Four posts carry a quadcopter's camera deck above its circuit boards.

Measured from the centre of the main plate's top face:
- post axes at (±9, ±22.5);
- underside of the deck at height 20;
- an M3 screw enters from below by 5 mm, and another from above by up to 6 mm;
- battery leads pass between the rear posts and reach x = ±5.7;
- the boards' edges are at y = ±18.

The deck, with cameras and antenna, weighs about 0.12 kg and takes knocks from all sides. The screws are undone at the field, so the threads have to last. Yearly need is 4,000 posts, all alike.

The threads are used often and the post takes side knocks, so I choose metal over plastic: 6061-T6, turned from bar and anodised.

The post is 20 mm long and 5 mm in diameter. That leaves 1 mm of wall round an M3 thread, and 0.8 mm between the rear posts and the battery leads. The boards stay 2 mm away.

A 2.5 mm hole runs right through, and each end is tapped 7 mm deep. The longest screw enters 6 mm, so it can't bottom before it clamps. Both ends are the same, and the post can't be fitted the wrong way up. Chamfers of 0.2 mm take the sharp edge off the ends.

A smooth round post could turn along with a tight screw and would give fingers or pliers little grip. So I put a diamond knurl of 0.5 mm pitch round its middle 6 mm, between the threads. It measures no more than 5 mm across the crests, which keeps the gaps to the leads and the boards. Knurling rolls raise the metal, so that band is first turned a little smaller. The model shows the knurl as a plain cylinder.

The model, in build123d:

```python
"""Upright post. The origin is the centre of its lower end, which stands on the main plate.

Diamond knurl, 0.5 pitch, from height 7 to 13, at most 5 across the crests; it is drawn plain.
"""

from build123d import *

POST_D = 5
POST_L = 20
M3_CORE, POST_THREAD_L, POST_DRILL_L, POST_CHAMFER = 2.5, 7, 9.5, 0.2
ON_FLOOR = (Align.CENTER, Align.CENTER, Align.MIN)
length = POST_L
through = True

with BuildPart() as piece:
    Cylinder(POST_D / 2, length, align=ON_FLOOR)
    chamfer(piece.edges().filter_by(GeomType.CIRCLE), POST_CHAMFER)
    with Locations(Plane.XY.offset(length), -Plane.XY):
        Cylinder(3 / 2, POST_THREAD_L, align=(Align.CENTER, Align.CENTER, Align.MAX), mode=Mode.SUBTRACT)
        Cylinder(M3_CORE / 2, length if through else POST_DRILL_L, align=(Align.CENTER, Align.CENTER, Align.MAX), mode=Mode.SUBTRACT)

result = piece.part
```
